At up to 20,000 rpm this part joins a motor's magnet ring to its shaft and carries the propeller, passing 14 mN·m and 1.2 N of thrust. With the ring's top face as datum, the steel ring is 18 mm outside, 16 mm in bore and lies below; twelve magnets 3 mm wide, spaced evenly against its bore, end 1.5 mm down; the 13 mm stator's windings reach to 0.3 mm below the datum; the shaft is 3.03 mm where it is gripped, above a 4 mm collar whose top is at +1.1 mm; and the propeller's 11.2 mm hub rests at +3.7 mm. Cooling air should pass through, and the yearly need is 200,000.

Runout shakes the aircraft, so the top, spigot and shaft bore are turned in one chucking from 6061-T6 bar. The hollow follows in a second, and windows and slots are milled.

The bore is 3.00 mm, a 0.03 mm press on the shaft over 2.6 mm of length, with the shaft's collar as a stop. A 16.05 mm spigot presses into the ring.

The hollow's roof is at +1.1 mm, which clears the windings by 1.4 mm. Five windows between spokes 2.8 mm wide open the bell to air and save mass. They end about 4.8 mm from the axis, so the 9 mm propeller seat stays whole.

The spigot reaches 2.5 mm down, and its last millimetre is cut by twelve slots 3.06 mm wide. The teeth between them space the magnets during bonding, so no separate jig has to set their pitch.

The part in CadQuery (millimetres):

```python
"""Bell cap."""

import math
import cadquery as cq

MAGNETS = 12
MAGNET_W = 3
MAGNET_SLOT_W, CAP_TOOTH_H = MAGNET_W + 0.06, 1  # teeth on the cap's spigot space the magnets
BELL_D = 18
RING_BORE = 16
RING_PRESS = 0.05
CAP_RIM_H, CAP_BEVEL_D, CAP_BEVEL_H, CAP_SEAT_D, CAP_SEAT_H, CAP_H = 0.6, 14.6, 2.5, 9, 0.3, 3.7
CAP_SPIGOT_H, CAP_BORE, CAP_FLOOR_H = 1.5, 14.2, 1.1
SPOKES, SPOKE_W, CAP_WINDOW_R, CAP_WINDOW_Z = 5, 2.8, 3.5, CAP_RIM_H + 0.05
SHAFT_THREAD = 3


def cap_window():
    """One opening between two spokes, about +x: the centre of its round inner end, and its flanks' inner and outer ends."""
    half = math.pi / SPOKES
    centre = (SPOKE_W / 2 + CAP_WINDOW_R) / math.sin(half)
    inner = (centre - CAP_WINDOW_R * math.sin(half), CAP_WINDOW_R * math.cos(half))
    return centre, inner, (inner[0] + 6 * math.cos(half), inner[1] + 6 * math.sin(half))


spigot_r, foot = (RING_BORE + RING_PRESS) / 2, -CAP_SPIGOT_H - CAP_TOOTH_H
centre, (x0, y0), (x1, y1) = cap_window()

part = (
    cq.Workplane("XZ")
    .polyline([
        (SHAFT_THREAD / 2, CAP_FLOOR_H), (CAP_BORE / 2, CAP_FLOOR_H), (CAP_BORE / 2, foot),
        (spigot_r - 0.2, foot), (spigot_r, foot + 0.2), (spigot_r, 0), (BELL_D / 2, 0), (BELL_D / 2, CAP_RIM_H),
        (CAP_BEVEL_D / 2, CAP_BEVEL_H), (CAP_SEAT_D / 2, CAP_H - CAP_SEAT_H), (CAP_SEAT_D / 2, CAP_H), (SHAFT_THREAD / 2, CAP_H),
    ])
    .close()
    .revolve(360, (0, 0, 0), (0, 1, 0))
)

window = (
    cq.Workplane("XY", origin=(0, 0, CAP_WINDOW_Z))
    .moveTo(x0, y0)
    .threePointArc((centre - CAP_WINDOW_R, 0), (x0, -y0))
    .lineTo(x1, -y1)
    .lineTo(x1, y1)
    .close()
    .extrude(CAP_H)
)
windows = (
    cq.Workplane("XY")
    .polarArray(0, 180 / SPOKES, 360, SPOKES)
    .eachpoint(lambda loc: window.val().moved(loc))
)

magnet_slots = (
    cq.Workplane("XY", origin=(0, 0, foot))
    .polarArray(CAP_BORE / 2, 0, 360, MAGNETS)
    .box(BELL_D - CAP_BORE, MAGNET_SLOT_W, CAP_TOOTH_H, centered=(True, True, False))
)

result = part.cut(windows).cut(magnet_slots)
```
